Behind a servo motor's stator, this housing (10,000 a year, IP55) carries brake, rear bearing (41 N) and encoder. It continues a 54 mm square frame with corner grooves 10.3 mm wide and deep, 5 mm in inside radius; from that joint, z rearward, x toward the cables, y up, it enters a 48.6 mm bore by 2 mm, takes a 2 mm dowel that stands 3 mm out of the frame at (-23.5, 12.5), clears the 46 mm core to z = 4.5 and a live 43.8 mm ring at z = 9.5 to 10.5, and holds a 42 mm brake ending at z = 38 (M2.5 at radius 18; 105, 225, 345 degrees) and a 22 x 7 mm bearing from z = 38.5, kept by a 36.6 mm plate (M2.5 at radius 15.5; 45, 165, 285 degrees). At z = 46 the cover fits a 46 mm spigot 3.9 mm long, with M3 at (±22.8, ±12.8), and the encoder's M2 feet sit on its end at (0, ±20.9), beside flat spring arms that must flex freely from 3.2 to 13 mm either side of x = 0; M3 x 60 tie screws pass at (±12.8, ±23.2), heads seated at z = 33.5, and a flat outlet on the x = 27 face bridges the front joint, with M2.5 at z = 6.5, y = ±10.8, an M3 earth screw between them and plugs 8.9 mm wide passing in at z = 11 to 15.3.

So many seats on one axis suit an A380 die casting, with noses, bores and faces turned.

A wall from z = 38 to 46 separates brake and encoder and holds the bearing. Solid, it would be 8 mm thick. Six pockets, 5 mm deep, thin it to 3 mm, and the six 5.5 mm ribs between them lie exactly at the brake's and the plate's screws.

The brake is centred in a 42.1 mm seat, 3 mm deep. Round the live ring the bore is turned to 45.6 mm, which keeps 0.9 mm of air at the ring's edge. The tie heads go down 6 mm counterbores, 12.5 mm deep.

The outside has 0.7 degrees of draft, except on the outlet's side. That face stays parallel to the axis, because the outlet also rests on the part in front.

The spigot is bored to 37.4 mm, so the bearing's plate drops in with 0.4 mm all round. A cored window, 10.6 x 6 mm, lets the plugs in.

The part in CadQuery (millimetres):

```python
"""Rear housing. z = 0 is the joint with the frame; names that end in _AT are distances behind the motor's mounting face, 41.5 ahead of that joint."""

from math import cos, radians, sin, tan
import cadquery as cq


def polar(r, angle):
    return r * cos(radians(angle)), r * sin(radians(angle))


def corners(x, y):
    return [(x, y), (-x, y), (-x, -y), (x, -y)]


PITCH = {2: 0.4, 2.5: 0.45, 3: 0.5}
CLEAR = {2: 2.2, 2.5: 2.9, 3: 3.4}
RUN_OUT = 2  # pitches of plain hole under a thread
STOCK = 0.5  # machining stock on castings
LEAD_IN = 0.4
DRAFT, CORE_DRAFT = 0.7, 1.3
SIDE = 54
FACE_W, GROOVE_R, EDGE_R = 33.4, 5, 1.2
HOUSING_AT = 41.5
JOINT_AT = 87.5
HOUSING_L = JOINT_AT - HOUSING_AT
TIES = corners(12.8, 23.2)
TIE_SEAT_AT = 75
TIE_HOLE = CLEAR[3]
HEAD_BORE = 6
M3_DEPTH = 7
DOWEL = (-23.5, 12.5)
DOWEL_DEPTH = 3.2
DOWEL_SLIP = 2.1  # the dowel is tight in the frame and only clocks this casting, which its nose centres
POCKET_R = 1.5
POCKET_FLOOR_R = 0.8
POCKET_DRAFT = 5
REAR_BEARING = (8, 22, 12.5, 13.1, 7)
KEEPER_R, KEEPER_ANGLES = 15.5, (45, 165, 285)
KEEPER_SCREWS = [polar(KEEPER_R, a) for a in KEEPER_ANGLES]
SHEETS = 78
SHEET_T = 0.35
CORE_D = 46
CORE_AT = 18.7
STACK = SHEETS * SHEET_T
INSULATOR_H = 5
RING_T = 1
RING_AT = CORE_AT + STACK + INSULATOR_H
CAST_BORE, RELIEF_D, END_PLAY = CORE_D - 2 * STOCK, CORE_D + 0.3, 1.3
RING_ROOM_D, RING_ROOM_AT = 45.6, RING_AT + RING_T + 2  # keeps the earthed housing clear of the ring's live pads
GLAND_D, HOUSING_NOSE_H = 48.6, 2
HOUSING_NOSE_D = GLAND_D - 0.03
WALL_AT = 79.5
YOKE_D = 42
YOKE_SEAT = 3
BRAKE_R = 18
YOKE_ANGLES = (105, 225, 345)
YOKE_SCREWS = [polar(BRAKE_R, a) for a in YOKE_ANGLES]
YOKE_SCREW_AT = 84.5
YOKE_HEAD_BORE = 5
WALL_POCKET_ID, WALL_POCKET_OD, WALL_POCKET_DEPTH, WALL_RIB_W = 26.5, 40.4, 5, 5.5
SPIGOT_D, SPIGOT_BORE, SPIGOT_H = 46, 37.4, 3.9
LEAF_AT = JOINT_AT + SPIGOT_H
FOOT_R = 20.9
LEAF_DEPTH = 5.4
LEAF_FEET = [(0, FOOT_R), (0, -FOOT_R)]
ARM_RELIEF_X, ARM_RELIEF_W, ARM_RELIEF_DEPTH = 8.2, 10, 0.6
COVER_SCREWS = corners(22.8, 12.8)
OUTLET_DRAFT = 2
OUTLET_DEPTH = 4.1
POWER_AT = 48
POWER_SCREWS = [(0, 10.8), (0, -10.8)]
POWER_WINDOW_AT, POWER_WINDOW, PORT_R = 54.6, (10.6, 6), 1.5
EARTH_AT = 48
SIDE_WALL = 8.5


def lean(length, angle=DRAFT):
    return length * tan(radians(angle))


def turned(points):
    """A round piece about z, from (diameter, z) points."""
    outline = [(0, points[0][1]), *[(d / 2, z) for d, z in points], (0, points[-1][1])]
    return cq.Workplane("XZ").polyline(outline).close().revolve(360, (0, 0), (0, 1))


def grooved():
    """The grooved square, drafted away from the rear. The outlet side has no draft."""
    half, land = SIDE / 2 - lean(STOCK), FACE_W / 2 - lean(STOCK)
    over = SIDE / 2 + 1
    rear = cq.Workplane("YX", origin=(0, 0, HOUSING_L))
    across = rear.center(0, (over - half) / 2).rect(2 * land, over + half).extrude(HOUSING_L, taper=DRAFT)
    seat = cq.Workplane("YZ", origin=(SIDE / 2, 0, 0)).rect(2 * SIDE, 2 * SIDE).extrude(2)

    def lengthwise(e, inner):
        c = e.Center()
        return 1 < c.z < HOUSING_L - 1 and (max(abs(c.x), abs(c.y)) < 20) == inner

    return (
        cq.Workplane("YX", origin=(0, 0, HOUSING_L))
        .rect(2 * half, 2 * land)
        .extrude(HOUSING_L, taper=DRAFT)
        .union(across)
        .cut(seat)
        .edges().filter(lambda e: lengthwise(e, False)).fillet(EDGE_R)
        .edges().filter(lambda e: lengthwise(e, True)).fillet(GROOVE_R)
    )


def ribbed_pockets(mouth, floor, inside, outside, rib, angle):
    """Six curved pockets between radial ribs; they open toward the front."""
    outline = (
        cq.Sketch()
        .circle(outside / 2)
        .circle(inside / 2, mode="s")
        .rect(SIDE, rib, angle=0, mode="s")
        .rect(SIDE, rib, angle=60, mode="s")
        .rect(SIDE, rib, angle=120, mode="s")
        .reset()
        .vertices()
        .fillet(POCKET_R)
    )
    return (
        cq.Workplane("XY", origin=(0, 0, mouth))
        .placeSketch(outline)
        .extrude(floor - mouth, taper=POCKET_DRAFT)
        .faces(">Z").edges().fillet(POCKET_FLOOR_R)
        .rotate((0, 0, 0), (0, 0, 1), angle)
    )


def window(size, z):
    """A cored opening in the outlet side."""
    outline = cq.Sketch().rect(size[1], size[0]).vertices().fillet(PORT_R)
    return cq.Workplane("ZY", origin=(SIDE / 2, 0, z)).placeSketch(outline).extrude(SIDE_WALL, taper=OUTLET_DRAFT)


def tapped(size, depth):
    """Sizes for cboreHole: the thread, then its run-out."""
    return size - PITCH[size], size, depth, depth + RUN_OUT * PITCH[size]


def reamed(d, depth):
    return d - 0.2, d, depth, depth + 0.6


WALL_Z, RELIEF_Z, RING_ROOM_Z = WALL_AT - HOUSING_AT, CORE_AT + STACK + END_PLAY - HOUSING_AT, RING_ROOM_AT - HOUSING_AT
SEAT_Z, END_Z = WALL_Z - YOKE_SEAT, HOUSING_L + SPIGOT_H
HOUSING_NOSE = [(HOUSING_NOSE_D - 0.4, -HOUSING_NOSE_H), (HOUSING_NOSE_D, LEAD_IN - HOUSING_NOSE_H), (HOUSING_NOSE_D, 0)]
SPIGOT_TURN = [(SPIGOT_D, 0), (SPIGOT_D, END_Z - 0.3), (SPIGOT_D - 0.6, END_Z)]
HOUSING_RELIEF = [(RELIEF_D + 0.4, -HOUSING_NOSE_H), (RELIEF_D, LEAD_IN - HOUSING_NOSE_H), (RELIEF_D, RELIEF_Z),
                  (RING_ROOM_D, RELIEF_Z + (RELIEF_D - RING_ROOM_D) / 2), (RING_ROOM_D, RING_ROOM_Z)]
HOUSING_ROOM = [(CAST_BORE - 2 * lean(z, CORE_DRAFT), z) for z in (RING_ROOM_Z, SEAT_Z)]
HOUSING_BORE = [(YOKE_D + 0.1 + 2 * LEAD_IN, SEAT_Z), (YOKE_D + 0.1, SEAT_Z + LEAD_IN), (YOKE_D + 0.1, WALL_Z),
                (REAR_BEARING[1], WALL_Z), (REAR_BEARING[1], HOUSING_L - LEAD_IN)]
KEEPER_RECESS = [(REAR_BEARING[1] + 2 * LEAD_IN, HOUSING_L), (SPIGOT_BORE, HOUSING_L), (SPIGOT_BORE, END_Z)]
POWER_TAPS = [(y, POWER_AT - HOUSING_AT) for _, y in POWER_SCREWS]
EARTH_TAP = [(0, EARTH_AT - HOUSING_AT)]

# frees the arms of the encoder's mount
arm_relief = (
    cq.Workplane("XY", origin=(0, 0, END_Z - ARM_RELIEF_DEPTH))
    .rarray(2 * ARM_RELIEF_X, 1, 2, 1)
    .rect(ARM_RELIEF_W, SIDE)
    .extrude(SPIGOT_H)
)

housing = (
    grooved()
    .union(turned([*HOUSING_NOSE, *SPIGOT_TURN]))
    .cut(arm_relief)
    .cut(turned([*HOUSING_RELIEF, *HOUSING_ROOM, *HOUSING_BORE, *KEEPER_RECESS]))
    .cut(ribbed_pockets(WALL_Z - STOCK, WALL_Z + WALL_POCKET_DEPTH, WALL_POCKET_ID, WALL_POCKET_OD, WALL_RIB_W, KEEPER_ANGLES[0]))
    .cut(window(POWER_WINDOW, POWER_WINDOW_AT - HOUSING_AT))
)

joint = cq.Workplane("XY", origin=(0, 0, HOUSING_L))
spigot_end = cq.Workplane("XY", origin=(0, 0, END_Z))
dowel_hole = cq.Workplane("YX", origin=(*DOWEL, 0))
outlet_side = cq.Workplane("YZ", origin=(SIDE / 2, 0, 0))

result = (
    housing
    .copyWorkplane(joint)
    .pushPoints(TIES)
    .cboreHole(TIE_HOLE, HEAD_BORE, JOINT_AT - TIE_SEAT_AT, HOUSING_L)
    .copyWorkplane(joint)
    .pushPoints(COVER_SCREWS)
    .cboreHole(*tapped(3, M3_DEPTH))
    .copyWorkplane(joint)
    .pushPoints(KEEPER_SCREWS)
    .hole(2.5, JOINT_AT - WALL_AT)  # tapped through
    .copyWorkplane(spigot_end)
    .pushPoints(YOKE_SCREWS)
    .cboreHole(CLEAR[2.5], YOKE_HEAD_BORE, LEAF_AT - YOKE_SCREW_AT, LEAF_AT - WALL_AT)
    .copyWorkplane(spigot_end)
    .pushPoints(LEAF_FEET)
    .cboreHole(*tapped(2, LEAF_DEPTH))
    .copyWorkplane(dowel_hole)
    .pushPoints([(0, 0)])
    .cboreHole(*reamed(DOWEL_SLIP, DOWEL_DEPTH))
    .copyWorkplane(outlet_side)
    .pushPoints(POWER_TAPS)
    .cboreHole(*tapped(2.5, OUTLET_DEPTH))
    .copyWorkplane(outlet_side)
    .pushPoints(EARTH_TAP)
    .hole(3, SIDE_WALL)  # tapped through
)
```
